A hollow journal on a robot's wrist neck supports one cheek of the swivelling hand, with a drive shaft running through it. Stations run outward from the wrist centre.

- Neck: face at 44, on a wall 10 thick with an oil room 98 across behind it. Through the wall go a bore of 56 and eight M6 on a 72 mm circle, first at 22.5°. Oil must not pass this joint.
- It is fitted from outside, through an 85 mm bore in the cheek.
- Cheek: lip seal for 60 mm at 56 to 64; bearing 16011 (55 × 90 × 11) at 67 to 78, its inner ring held both ways.
- Inside: bearing 3004 (42 outside) at 34 to 50, held both ways; seal 42 × 7 at 55 to 62; bearing 6004 (42 outside) at 66 to 78, floating.
- A gear turns from 84 outward.
- Moment on the neck joint: 165 N m.
- It must come off again for service. 1,000 a year.

Going in through 85 mm limits the flange, so it is 84 mm across and 5 thick. With eight M6 at 11.5 kN, the joint opens only at about 8 × 11.5 kN × 15 mm = 1.4 kN m, well over 165 N m. Two M6 jacking threads in the flange push it off the neck.

Outside, the steps fall from the flange to a 60 mm seal land and a 55 mm bearing seat with a circlip groove. A 20° ramp in the 3 mm beside the seal would lead the lip on, but it would cut the shoulder down to 57.8 mm at the bearing, and a 16011 needs at least 58.2. So the shoulder's edge is only broken by 0.2 mm, which leaves 59.6 mm, and a tapered fitting sleeve, slid over the bearing seat up to the shoulder, leads the lip on instead. The spigot carries an O-ring groove for the oil. The neck's M6 holes open into the oil too, so the screws go in with a thread lock that also seals their threads.

Inside, one 42 mm bore takes both bearings and the seal. A lip at the inner end and a snap ring groove hold the fixed bearing. It is turned from tempered 42CrMo4, the seal land is hardened, and all bearing seats are ground in one holding so that both bearing systems run true to each other.

CAD program (OpenSCAD, mm):

```openscad
// Trunnion.

$fn = 192;
eps = 0.01;

SLIP = 0.04;  // play of spigots
SNUG = 0.012;  // interference of bearing seats (k5)
GROOVE_DEPTH = 0.78;  // in cords: an O-ring is squeezed 22%, and fills 75% of its groove
GROOVE_WIDTH = 1.35;
CARTRIDGE_D = 60;
CARTRIDGE_SPIGOT = 56;
CARTRIDGE_FOOT = 34;
CARTRIDGE_END = 78;
TRUNNION_D = 55;
TRUNNION_FLANGE = 84;
TRUNNION_SEAT = 44;
TRUNNION_T = 5;
BEARING_3004 = [20, 27, 42, 16];  // bore, inner ring, outside, width
BEARING_16011 = [55, 67, 90, 11];
TRUNNION_SEAL = [CARTRIDGE_D, 85, 8];  // DIN 3760; the trunnion's flange passes its seat
EDGE = 0.5;
RAMP = [1.1, 3];  // 20 degrees, at a mouth that a seal enters

SNAP_T = 1.5;
SNAP_GROOVE = 1.4;
SWIVEL_GEAR_Z = 84;
TRUNNION_CLIP_T = 2;  // DIN 471; its groove is 0.1 wider than it is thick
TRUNNION_CLIP_GROOVE = 52;

CROSS_COLLAR = CARTRIDGE_FOOT + BEARING_3004[3];
CROSS_BORE = BEARING_3004[2];
CARTRIDGE_LIP = CARTRIDGE_FOOT - 3;
CROSS_MOUTH = 37;
TRUNNION_RING = 39;
TRUNNION_CORD = 2;
TRUNNION_SHOULDER = CARTRIDGE_END - BEARING_16011[3];
TRUNNION_END = SWIVEL_GEAR_Z - 1.5;
SHOULDER_EDGE = 0.2;  // only broken, as the 16011 needs 58.2 of this shoulder; a fitting sleeve leads the seal's lip on

HOLE_CIRCLE = 72;
TRUNNION_HOLE_D = 6.6;  // the joint opens at 1,400 N m, and bears 165
TRUNNION_JACK_D = 6;

// Radii of the turned steps
spigot_r = (CARTRIDGE_SPIGOT - SLIP / 2) / 2;
spigot_r_exact = spigot_r;
ring_r = CARTRIDGE_SPIGOT / 2 - GROOVE_DEPTH * TRUNNION_CORD;
ring_half = GROOVE_WIDTH * TRUNNION_CORD / 2;
flange_r = TRUNNION_FLANGE / 2;
seal_r = TRUNNION_SEAL[0] / 2;
seat_r = (TRUNNION_D + SNUG) / 2;
clip_r = TRUNNION_CLIP_GROOVE / 2;
clip_top = CARTRIDGE_END + TRUNNION_CLIP_T + 0.1;
mouth_r = CROSS_MOUTH / 2;
bore_r = CROSS_BORE / 2;
snap_r = (CROSS_BORE + SNAP_GROOVE) / 2;
snap_top = CROSS_COLLAR + SNAP_T + 0.1;

outside = [
    [spigot_r - EDGE, CARTRIDGE_LIP],
    [spigot_r, CARTRIDGE_LIP + EDGE],
    [spigot_r, TRUNNION_RING - ring_half],
    [ring_r, TRUNNION_RING - ring_half],
    [ring_r, TRUNNION_RING + ring_half],
    [spigot_r, TRUNNION_RING + ring_half],
    [spigot_r, TRUNNION_SEAT],
    [flange_r, TRUNNION_SEAT],
    [flange_r, TRUNNION_SEAT + TRUNNION_T],
    [seal_r, TRUNNION_SEAT + TRUNNION_T],
    [seal_r, TRUNNION_SHOULDER - SHOULDER_EDGE],
    [seal_r - SHOULDER_EDGE, TRUNNION_SHOULDER],
    [seat_r, TRUNNION_SHOULDER],
    [seat_r, CARTRIDGE_END],
    [clip_r, CARTRIDGE_END],
    [clip_r, clip_top],
    [seat_r, clip_top],
    [seat_r, TRUNNION_END - EDGE],
    [seat_r - EDGE, TRUNNION_END]
];

// From the top down
inside = [
    [bore_r + RAMP[0], TRUNNION_END],
    [bore_r, TRUNNION_END - RAMP[1]],
    [bore_r, snap_top],
    [snap_r, snap_top],
    [snap_r, CROSS_COLLAR],
    [bore_r, CROSS_COLLAR],
    [bore_r, CARTRIDGE_FOOT],
    [mouth_r, CARTRIDGE_FOOT],
    [mouth_r, CARTRIDGE_LIP + EDGE],
    [mouth_r + EDGE, CARTRIDGE_LIP]
];

// Like holes through the flange, on a circle.
module flange_holes(d, count, start = 0) {
    for (k = [0 : count - 1])
        rotate([0, 0, start + 360 * k / count])
            translate([HOLE_CIRCLE / 2, 0, TRUNNION_SEAT - eps])
                cylinder(d = d, h = TRUNNION_T + 2 * eps, $fn = 96);
}

difference() {
    rotate_extrude() polygon(concat(outside, inside));
    flange_holes(TRUNNION_HOLE_D, 8, 22.5);
    flange_holes(TRUNNION_JACK_D, 2);
}
```
